- Holds the shoulder motor of a robot arm and lets its belt be tensioned.
- Origin: the motor axis, on the casting's flat seat. +x points to the driven pulley, 117 mm away.
- Motor: 60 mm square flange, 50 mm pilot standing 2.5 mm proud, four holes for M5 on a 70 mm circle at 45°. It hangs behind the seat and its screws can only be turned from behind.
- The seat has an opening for it, 64 mm along x by 62 mm across.
- On the side away from the belt, the casting's wall is an arc of 46.5 mm radius about (−2, −5). A boss for a cover screw, 11.6 mm across, stands out of it at (−46, 2); its near side is milled back to 1.5 mm from the plate's edge.
- The pulley starts 12.8 mm above the seat.
- Belt pull up to 200 N; 2 mm of adjustment along x.
- One per robot, 1,500 robots a year.

A flat 5 mm plate of S235 does the job: laser cut, tapped and zinc plated, with no bends. Since the motor's screws are turned from behind, the plate itself carries the four M5 threads, one diameter deep. A 50.3 mm hole clears the pilot.

The opening takes away the seat within 32 mm of the axis along x, so the fixing slots lie outside it: two at x = 38 and one at x = −37. Each is 5.5 mm wide and 2 mm longer than that, which gives the belt its travel. Three M5 screws at about 5 kN and 0.15 friction hold 2.2 kN against a pull of 200 N.

The plate is about 91 × 62 mm. A square corner at the upper far end would run into the curved wall, so that edge slants from (−30, 31) to (−45, −13) and stays inside the arc. The slant also leads past the screw boss, with a gap of 1.5 mm, of which the adjustment takes up to 1 mm.

The model, in build123d:

```python
"""J2 motor plate."""

import math
from collections import namedtuple
from build123d import *

LEAD_IN = 0.5  # chamfer at the mouth of a seat
PITCH = {2.5: 0.45, 3: 0.5, 4: 0.7, 5: 0.8, 6: 1, 8: 1.25, 10: 1.5}
CLEAR = {2.5: 2.9, 3: 3.4, 4: 4.5, 5: 5.5, 6: 6.6}
Cut = namedtuple("Cut", "kind on size depth")  # a machined feature below the plane "on", whose z points at the tool


def polar(radius, angle, centre=(0, 0)):
    return centre[0] + radius * math.cos(math.radians(angle)), centre[1] + radius * math.sin(math.radians(angle))


def circle_of(diameter, count, start=0):
    angles = count if isinstance(count, tuple) else [start + 360 * k / count for k in range(count)]
    return [polar(diameter / 2, a) for a in angles]


def spots(on, points, lift=0):
    return [Plane(origin=on.from_local_coords((x, y, lift)), x_dir=on.x_dir, z_dir=on.z_dir) for x, y in points]


def winding(points):
    return math.copysign(1, sum(a[0] * b[1] - a[1] * b[0] for a, b in zip(points, points[1:] + points[:1])))


def corners(points):
    """A polygon of corners (x, y, radius) as the arcs (centre x, centre y, radius) that round them; hollow arcs are negative."""
    arcs = []
    for before, (x, y, r), after in zip(points[-1:] + points[:-1], points, points[1:] + points[:1]):
        a, b = (Vector(p[0] - x, p[1] - y).normalized() for p in (before, after))
        centre = Vector(x, y) + (a + b) * (r / a.cross(b).length)
        arcs.append((centre.X, centre.Y, math.copysign(r, b.cross(a).Z * winding(points))))
    return arcs


def rim(arcs, inset=0):
    """The face inside a chain of arcs and their common tangents."""
    arcs = [(Vector(x, y), r - inset) for x, y, r in arcs[:: int(winding(arcs))]]
    normals = []
    for (a, ra), (b, rb) in zip(arcs, arcs[1:] + arcs[:1]):
        normals.append(math.degrees(math.atan2((b - a).Y, (b - a).X) - math.acos((ra - rb) / (b - a).length)))
    edges = []
    for k, (centre, r) in enumerate(arcs):
        start, end = normals[k - 1], normals[k]
        sweep = (end - start) % 360 if r > 0 else -((start - end) % 360)
        following, next_r = arcs[(k + 1) % len(arcs)]
        edges.append(Edge.make_three_point_arc(*(centre + polar(r, a) for a in (start, start + sweep / 2, end))))
        edges.append(Edge.make_line(centre + polar(r, end), following + polar(next_r, end)))
    return Face(Wire(edges))


def prism(arcs, z0, z1, on=Plane.XY, inset=0):
    return Solid.extrude(on.offset(z0) * rim(arcs, inset), on.z_dir * (z1 - z0))


def rod(d, z0, z1, on=Plane.XY):
    return Solid.make_cylinder(d / 2, abs(z1 - z0), on.offset(min(z0, z1)))


def block(x0, x1, y0, y1, z0, z1):
    return Solid.make_box(abs(x1 - x0), abs(y1 - y0), abs(z1 - z0), Plane((min(x0, x1), min(y0, y1), min(z0, z1))))


def holes(kind, planes, size, depth):
    return [Cut(kind, on, size, depth) for on in planes]


def cutter(cut):
    kind, on, size, depth = cut
    if kind == "face":
        return [on.location * block(*size, -depth, 0)]
    if kind in ("pocket", "keyway"):
        return [prism(size, -depth, 0, on)]
    if kind == "disc":  # a face that a disc cutter reaches through a smaller hole: the two diameters
        return [rod(size[0], -depth, 0, on)]
    if kind == "arc":
        radius, start, end, width = size
        with BuildSketch() as slot:
            SlotArc(Edge.make_three_point_arc(*(polar(radius, a) for a in (start, (start + end) / 2, end))), width)
        return [Solid.extrude(on * slot.face(), on.z_dir * -depth)]
    r = size / 2
    if kind == "tap":
        core, drilled = (size - PITCH[size]) / 2, depth + 2 * PITCH[size]
        side = [(r, 0), (r, -depth), (core, -depth), (core, -drilled), (0, -drilled - core * math.tan(math.radians(20)))]
    elif kind == "ream":
        side = [(r, 0), (r, -depth), (r - 0.1, -depth), (r - 0.1, -depth - 1), (0, -depth - 1 - (r - 0.1) * math.tan(math.radians(20)))]
    elif kind == "drill":
        side = [(r, 0), (r, -depth), (0, -depth - r * math.tan(math.radians(20)))]
    elif kind == "countersink":
        side = [(r, 0), (0, -r)]
    elif kind in ("seat", "roughed"):  # a roughed seat is finished by a line bore from the far side
        side = [(r + LEAD_IN, 0), (r, -LEAD_IN), (r, -depth), (0, -depth)]
    else:
        side = [(r, 0), (r, -depth), (0, -depth)]
    return [on.location * Solid.revolve(Face(Wire.make_polygon([(x, 0, z) for x, z in [(0, 0), *side]])), 360, Axis.Z)]


def machine(cuts):
    """Takes machined features out of the part that is being built; like holes go as one pattern."""
    patterns = {}
    for cut in cuts:
        patterns.setdefault((cut.kind, str(cut.size)), []).extend(cutter(cut))
    for tools in patterns.values():
        add(tools, mode=Mode.SUBTRACT)


Motor = namedtuple("Motor", "frame length flange pilot shaft reach m screws power encoder braked")
MOTOR_400 = Motor(60, 108, 6.5, 50, 14, 25, 5, tuple(circle_of(70, 4, 45)), 33, 20, True)
Plate = namedtuple("Plate", "motor t m length outline slots eyes", defaults=[()])
J2_PLATE = Plate(MOTOR_400, 5, 5, 16, corners([(30, -31, 4), (46, -22, 4), (46, 22, 4), (30, 31, 4), (-30, 31, 4), (-45, -13, 4), (-44, -21, 4), (-30, -31, 4)]), [(38, 8), (38, -15), (-37, -15)])
TENSION = 2  # travel in the slots


def sheet(outline, t, round_holes=(), windows=(), cuts=()):
    with BuildPart() as piece:
        with BuildSketch():
            add(outline)
            for points, d in round_holes:
                with Locations(*points):
                    Circle(d / 2, mode=Mode.SUBTRACT)
            for arcs in windows:
                add(rim(arcs), mode=Mode.SUBTRACT)
        extrude(amount=t)
        machine(cuts)
    return piece.part


def tapped_through(points, m, t):
    return holes("tap", spots(Plane.XY, points, t), m, t + 2 * PITCH[m])


def plate_cuts(plate):
    return tapped_through(plate.motor.screws, plate.motor.m, plate.t)


plate = J2_PLATE

r = CLEAR[plate.m] / 2
slots = [[(x - TENSION / 2, y, r), (x + TENSION / 2, y, r)] for x, y in plate.slots]

result = sheet(rim(plate.outline), plate.t, [([(0, 0)], plate.motor.pilot + 0.3), *[([eye], 5) for eye in plate.eyes]], slots, plate_cuts(plate))
```
